Design the bright frame round the sampler's opening in a laboratory instrument. It is what users see first, and it carries two parts behind it.

It goes into an opening 239.2 wide and 251.2 high, corner radius 6, in a moulded front with a 3 mm wall. Heights count from that opening's lower edge. Behind the frame, flush with the wall's inner face, an air intake is bonded on; its mouth is 234 wide inside, has 2.5 mm walls and a sill at 7.1. Above it a pane 238 wide is bonded on, with its top edge at 250.1. Two drawers, together 226 wide over the strips behind their faces, pass through. Hands and solvent wipes touch the frame daily. Quantity: 1,500 a year.

A bright, wipeable finish on a moulding points to ABS, which takes chrome plating well; the layer is 20 micrometres.

The body fills the 3 mm wall, so its back lies flush for both bonds. A lip 243 x 255 mm stands 1.5 mm proud and laps the opening's edge by 1.9 mm, which hides the joint. The body has 0.2 mm of room per side at its back and 0.1 mm under the lip. That is tight for a moulding this long, so the tool must be corrected after the first shots.

The clear opening is 234 x 233 mm, in line with the intake's mouth and sill. This leaves the pane a bonding land of 2 mm at each side and 10 mm at the top. From the lip a bevel falls 3 mm deep to the opening: 3 mm wide at the sides, 7.5 below and 11.5 above.

The part in build123d (millimetres):

```python
"""Window frame, in the instrument's coordinates.

The lower edge of the front's opening, from which the brief counts heights, lies at z = 180.9, and its middle at x = 135.
The wall's outer face is y = 0; the user stands toward -y.
"""

from build123d import *

CUT = Mode.SUBTRACT
WALL = 3
WINDOW_X, FRAME_W, FRAME_Z = 135, 243, (179, 434)
OPENING_W, OPENING_Z = 234, (188, 421)


def about(middle, size):
    return middle - size / 2, middle + size / 2


def front(y):
    """The sketch plane at that y: its axes are x and z, and it looks forward."""
    return Plane.XZ.offset(-y)


def oblong(plane, u, v, radius=0):
    with BuildSketch(plane) as outline, Locations((sum(u) / 2, sum(v) / 2)):
        RectangleRounded(u[1] - u[0], v[1] - v[0], radius) if radius else Rectangle(u[1] - u[0], v[1] - v[0])
    return outline.sketch


def inset(span, by):
    return span[0] + by, span[1] - by


def slab(plane, u, v, depth, radius=0, shrink=0, mode=Mode.ADD):
    """A rounded rectangle drawn along the plane's normal; its far end is smaller by shrink all round."""
    if shrink:
        loft([oblong(plane, u, v, radius), oblong(plane.offset(depth), inset(u, shrink), inset(v, shrink), radius and max(radius - shrink, 0.5))], ruled=True, mode=mode)
    else:
        extrude(oblong(plane, u, v, radius), depth, dir=plane.z_dir, mode=mode)


xs, opening = about(WINDOW_X, FRAME_W), about(WINDOW_X, OPENING_W)
with BuildPart() as frame:
    slab(front(0), xs, FRAME_Z, 1.5, 8, 0.03)
    slab(front(WALL), inset(xs, 2.1), inset(FRAME_Z, 2.1), WALL, 5.8, -0.1)
    loft([oblong(front(-1.5), inset(xs, 1.5), inset(FRAME_Z, 1.5), 6.5), oblong(front(1.5), opening, OPENING_Z, 3)], ruled=True, mode=CUT)
    slab(front(WALL), opening, OPENING_Z, WALL, 3, mode=CUT)

result = frame.part
```
